Wanted: a grease-tight case for the spur gears between a servo gearmotor and a drive wheel. Datum: wheel axis and the case's back. The idler axis is at x = 71 mm, the motor axis at 121. The gears measure 88, 62 and 46 mm over their tips and run 15 to 35 mm from the back. A cover closes the case at 36 mm; it carries the wheel shaft's outer bearing and the far end of the idler pin. The back lies on a block with four M6 threads on a 70 mm circle, at 45°, and two 6 mm dowels at x = ±33. The gearmotor sits on the back too: pilot 60 x 3, four M6 threads on a 70 circle, and a 36 mm pinion hub passing through. The wheel shaft's inner bearing is 25 x 47 x 12 and takes 5.7 kN; a pressed 17 mm idler pin takes 5.2. The case rocks 3° about a line 49 mm behind its back, under a plate 55 mm above the axis. 1,200 a year.

Bearing seat, pin bore, pilot and joint faces need machining whatever the blank, so at 1,200 a year I mill the case from a 6061 block. That spares casting tools and any porosity that might weep grease. The inside, the bearing seat and the pin bore are cut in one set-up, which keeps these two bores parallel. The wheel and idler axes are parallel only if the cover's bearing seat, pin bore and dowel hole lie to each other as the case's do, for the dowel sets how the cover is turned about the pin. So all three are cut in one set-up, in the case and in the cover.

The case is 100 mm high. At 3° its outer edge rises to 50 + 85 x sin 3° = 54.4 mm, just under the plate. The back wall is 14 mm: it holds the 12 mm bearing with a 2 mm lip behind, and sinks the M6 heads 6.5 mm.

Three overlapping round rooms follow the gears. The wheel gear has 2 mm all round in 92 mm, the idler 3 mm in 68. The motor's room is 84 mm wide so that the reducer's screw heads fit. A 38 mm hole passes the pinion hub. Six M5 threads hold the cover; a dowel and the idler pin locate it.

The part in build123d (millimetres):

```python
"""Gear case. Its back, which lies on the motor seat and takes the reducer, is z = 0."""

import math
from build123d import *

LEAD_IN = 0.5
EDGE_BREAK = 0.4  # on the cut edges that a hand meets
PITCH = {3: 0.5, 4: 0.7, 5: 0.8, 6: 1, 8: 1.25, 10: 1.5, 12: 1.75}
TAP_DRILL = {3: 2.5, 4: 3.3, 5: 4.2, 6: 5, 8: 6.8, 10: 8.5, 12: 10.2}
CLEAR = {3: 3.4, 4: 4.5, 5: 5.5, 6: 6.6, 8: 9, 10: 11, 12: 13.5}  # ISO 273 medium
COUNTERBORE = {5: (10, 5.5), 6: (11, 6.5), 8: (15, 9)}
DOWEL = 6
MODULE = 2
PINION_TEETH, IDLER_TEETH, GEAR_TEETH = 21, 29, 42
IDLER_X = MODULE * (GEAR_TEETH + IDLER_TEETH) / 2
MOTOR_X = IDLER_X + MODULE * (IDLER_TEETH + PINION_TEETH) / 2
REDUCER_PILOT, REDUCER_PCD, REDUCER_NECK, PILOT_DEPTH = 60, 70, 38, 4  # size 80 planetary flange
SEAT_DOWEL_X = 33
CASE_X = (-54, 168)
CASE_H = 100
CASE_R = 10
CASE_T = 36
CASE_WALL = 14
CASE_ROOMS = ((0, 92), (IDLER_X, 68), (MOTOR_X, 84))
COVER_SCREWS = [(x, s * y) for x, y in ((-43, 39), (58, 42), (158, 40)) for s in (1, -1)]
COVER_DOWEL = (86, 42)
COVER_TAP = 15
WHEEL_BEARING = (25, 47, 12, 32)
IDLER_BEARING = (17, 40, 17.5, 25)  # 3203, two rows: 8.8 kN static, for both tooth forces, 5.2 kN at peak torque; 26,000 h at rated torque
SEAL_D = 40


def circle_of(pcd, count, start=0):
    return [(pcd / 2 * math.cos(a), pcd / 2 * math.sin(a)) for a in (math.radians(start + 360 * k / count) for k in range(count))]


def around(middles, pattern):
    return [(x + u, y + v) for x, y in middles for u, v in pattern]


FLANGE_HOLES = circle_of(REDUCER_PCD, 4, 45)
SEAT_DOWELS = [(-SEAT_DOWEL_X, 0), (SEAT_DOWEL_X, 0)]


def rod(d, z0, z1, mode=Mode.ADD):
    with Locations((0, 0, (z0 + z1) / 2)):
        Cylinder(d / 2, abs(z1 - z0), mode=mode)


def bore(d, z0, z1, at=((0, 0),)):
    with Locations(*at):
        rod(d, z0, z1, Mode.SUBTRACT)


def tapped(d, z, depth, at=((0, 0),)):
    """A blind thread from the face at z, upward if depth is positive, with its core hole three pitches deeper."""
    bore(d, z, z + depth, at)
    bore(TAP_DRILL[d], z, z + depth + math.copysign(3 * PITCH[d], depth), at)


def counterbored(d, z0, z1, at):
    bore(CLEAR[d], z0, z1, at)
    bore(COUNTERBORE[d][0], z1 - COUNTERBORE[d][1], z1, at)


def lead_in(piece, *rims, size=LEAD_IN):
    """Chamfers the circular edges given as (diameter, height)."""
    circles = piece.edges().filter_by(GeomType.CIRCLE)
    chamfer([e for e in circles for d, z in rims if abs(2 * e.radius - d) < 1e-4 and abs(e.arc_center.Z - z) < 1e-4], size)


def level_face(piece, z):
    return next(f for f in piece.faces().filter_by(Plane.XY) if abs(f.center().Z - z) < 1e-4)


def break_edges(piece, *heights, where=lambda edge: True):
    """Chamfers the outline of the level faces at these heights."""
    chamfer([e for z in heights for e in level_face(piece, z).outer_wire().edges() if where(e)], EDGE_BREAK)


def window(x0, x1, y0, y1, r=0, mode=Mode.SUBTRACT):
    with Locations(((x0 + x1) / 2, (y0 + y1) / 2)):
        RectangleRounded(x1 - x0, y1 - y0, r, mode=mode) if r else Rectangle(x1 - x0, y1 - y0, mode=mode)


def case_outline():
    with BuildSketch() as outline:
        window(*CASE_X, -CASE_H / 2, CASE_H / 2, CASE_R, Mode.ADD)
    return outline.sketch


with BuildPart() as case:
    extrude(case_outline(), amount=CASE_T)
    break_edges(case, 0, CASE_T)
    for x, d in CASE_ROOMS:
        bore(d, CASE_WALL, CASE_T, [(x, 0)])
    bore(WHEEL_BEARING[1], CASE_WALL - WHEEL_BEARING[2], CASE_WALL)
    bore(SEAL_D, 0, CASE_WALL)
    bore(IDLER_BEARING[0], 0, CASE_WALL, [(IDLER_X, 0)])
    bore(REDUCER_NECK, 0, CASE_WALL, [(MOTOR_X, 0)])
    bore(REDUCER_PILOT, 0, PILOT_DEPTH, [(MOTOR_X, 0)])
    counterbored(6, 0, CASE_WALL, around([(0, 0), (MOTOR_X, 0)], FLANGE_HOLES))
    bore(DOWEL, 0, CASE_WALL, SEAT_DOWELS)
    bore(DOWEL, 0, CASE_T, [COVER_DOWEL])
    tapped(5, CASE_T, -COVER_TAP, COVER_SCREWS)
    lead_in(case, (WHEEL_BEARING[1], CASE_WALL), (IDLER_BEARING[0], CASE_WALL), (REDUCER_PILOT, 0))

result = case.part
```
